Under the tip of a cast needle carrier lies a flat spring fork that grips the needle; a cover has to keep it in its pocket, carry the needle's shoulder and still let fingers or a tool spread the fork. From the needle's axis, looking back along the carrier: 2.2 mm screws 21 mm back and 6.2 to each side; M1.6 screws 5.5 back and 5.3 to each side; two plastic bushes 3.75 to each side, shanks 4.28 mm, collars 5.2 mm, pressed in through the cover. The needle's pin is 2 mm, with a 1.6 mm neck into which the fork's legs snap. The fork's legs can be reached from 3 to 14 mm back. The carrier ends in a 7.8 mm radius centred 1 mm back and widens to 19.4 mm at 28 mm back. A vial holder below leaves 5 mm. Annual quantity is 1,500, in solvent vapour.

Everything here is flat, so the plate is 0.5 mm stainless, laser-cut and tumbled. It takes little of the 5 mm below the carrier and needs no coating.

Four screws and two bushes would fight over its position. One bush therefore centres it, in a 4.32 mm hole with 0.04 mm of play. The other passes through 4.6 mm, and the screws set the angle. The 5.2 mm collars cover both holes.

The needle's hole is 2.15 mm, which lets the 2 mm pin through with 0.15 mm of play. The shoulder above the pin's neck rests on the fork's legs, and the hole is kept small so that these have an edge to lie on. Between that hole and the wider bush hole about 0.4 mm of metal remains, the plate's weakest place. A tapering window from 2.7 to 14 mm behind the needle opens on to the fork's legs. The outline follows the carrier's, 0.2 mm inside it, so that no sharp edge stands out. Two slits 0.7 mm wide flank the window.

The part in CadQuery (millimetres):

```python
"""Tip plate. x runs forward along the carrier from its pivot, so the needle's axis is at x = REACH, y = 0; z = 0 is the lower face, and the upper one lies against the carrier."""

import math
import cadquery as cq

REACH = 97
CARRIER_R = 14.5
TIP_R = 7.8
FERRULE_HOLE = 2
TIP_PLATE_X, TIP_PLATE_T = 69, 0.5
PLATE_SCREWS, TIP_SCREWS = [[(x, -y), (x, y)] for x, y in ((76, 6.2), (91.5, 5.3))]
CLAMP_X = 70.5
ROD_PITCH = 7.5
BUSH_D = 4.2
PLATE_PILOT, PLATE_CLEAR = BUSH_D + 0.12, BUSH_D + 0.4  # one bush centres the tip plate, the other passes freely, and the screws clock it; under the collars
RODS = [(REACH, -ROD_PITCH / 2), (REACH, ROD_PITCH / 2)]


def polar(r, angle, centre=(0, 0)):
    return centre[0] + r * math.cos(math.radians(angle)), centre[1] + r * math.sin(math.radians(angle))


def carrier_plan(inset, start):
    """The carrier's tapering outline, less inset, from x = start on."""
    r0, r1, tip = CARRIER_R - inset, TIP_R - inset, REACH - 1
    lean = math.degrees(math.acos((r0 - r1) / tip))
    (a, b), (c, d) = polar(r0, lean), polar(r1, lean, (tip, 0))
    a, b = start, b + (d - b) * (start - a) / (c - a)
    return (
        cq.Workplane("XY")
        .moveTo(a, -b)
        .lineTo(c, -d)
        .threePointArc((tip + r1, 0), (c, d))
        .lineTo(a, b)
        .close()
    )


window = (
    cq.Workplane("XY")
    .polyline([(83, 3.3), (88, 2.4), (94.3, 1.2), (94.3, -1.2), (88, -2.4), (83, -3.3)])
    .close()
    .extrude(TIP_PLATE_T)
    .edges("|Z and <X").fillet(1)
    .edges("|Z and >X").fillet(0.6)
)

clamp_notch = (
    cq.Workplane("XY", origin=(TIP_PLATE_X - 1, 0, 0))
    .box(CLAMP_X - 0.2 - (TIP_PLATE_X - 1), 5, TIP_PLATE_T, centered=(False, True, False))
    .edges("|Z and >X").fillet(0.5)
)

plate = carrier_plan(0.2, TIP_PLATE_X).extrude(TIP_PLATE_T).cut(window).cut(clamp_notch)

for way in (-1, 1):
    plate = plate.pushPoints([(85, way * 4.2)]).slot2D(10, 0.7, -way * 10).cutBlind(TIP_PLATE_T)

for spots, d in (
    (TIP_SCREWS, 1.8),
    (PLATE_SCREWS, 2.4),
    (RODS[:1], PLATE_PILOT),
    (RODS[1:], PLATE_CLEAR),
    ([(REACH, 0)], FERRULE_HOLE + 0.15),
):
    plate = plate.pushPoints(spots).circle(d / 2).cutBlind(TIP_PLATE_T)

result = plate
```
